In our candy kiosk a robot arm passes floss through an opening in a 1.5 mm steel partition. A sliding pane runs 0.5 mm off the partition's far face, so the cut edge must stay flat. Please design a stiffener for the arm's side.

Measured from the cabinet front (y) and the floor (z), the opening spans y 90 to 440 and z 860 to 1,245, with 8 mm corners. Nothing may reach into it. A motor box's lid lies below, its top at z 843. The front frame is at y 50 and the back wall at y 490. Floss 250 mm across passes through.

The only load is a cleaner's hand. The edge should be several times stiffer than the bare sheet. Sugar dust settles here and is wiped off. The cabinet is welded and powder coated as one. We need 200 a year.

The edge needs bending stiffness without taking any of the opening. A flat ring does that. Folding a lip on the partition instead would need relief cuts at the four rounded corners, where dust collects.

I cut the ring from 3 mm S235 by laser and stitch-weld it to the partition before coating. Between the stitches the seam stays open, both at the opening and round the ring's outside, and a cloth would push sugar into it. So after coating I fill both seams with neutral-cure, food-grade silicone. At the opening it is pressed in and wiped flush, so that none stands into the opening. Round the outside it is wiped to a fillet of 1 to 1.5 mm, which fits the 2 mm over the motor box's lid; this is done before the lid goes on. Stiffness goes with thickness cubed, so ring and sheet side by side are (3/1.5)³ + 1 = 9 times as stiff as the sheet alone, and more where the welds tie them together.

The inside copies the opening, 350 × 385 with 8 mm corners, so there is no step to catch floss. The band is 15 mm wide all round. Its lower edge is then at z 845, 2 mm above the motor box's lid; a band over 17 mm would hit it. Outside it measures 380 × 415, with 3 mm corners.

The model, in build123d:

```python
"""Hatch frame."""

from build123d import *

WAY = {"x": (1, 0, 0), "y": (0, 1, 0), "z": (0, 0, 1)}


def across(axis, at):
    return {"x": Plane.YZ.offset(at), "y": Plane.XZ.offset(-at), "z": Plane.XY.offset(at)}[axis]


def grown(span, by):
    return (span[0] - by, span[1] + by, span[2] - by, span[3] + by)


def rect(u0, u1, v0, v1, r=0):
    with BuildSketch() as sketch, Locations(((u0 + u1) / 2, (v0 + v1) / 2)):
        RectangleRounded(abs(u1 - u0), abs(v1 - v0), r) if r else Rectangle(abs(u1 - u0), abs(v1 - v0))
    return sketch.sketch


def plate(axis, a, b, sketch, mode=Mode.ADD):
    extrude(across(axis, a) * sketch, amount=b - a, dir=WAY[axis], mode=mode)


SHEET = 1.5
PARTITION = 520
CHAMBER_LEFT = PARTITION + SHEET
HATCH = (90, 440, 860, 1245)
HATCH_RIM = 15

# Stitch-welded to the partition; after coating, both seams are filled with food-grade silicone, which is not drawn
with BuildPart() as part:
    plate("x", CHAMBER_LEFT, CHAMBER_LEFT + 3, rect(*grown(HATCH, HATCH_RIM), 3) - rect(*HATCH, 8))

result = part.part
```
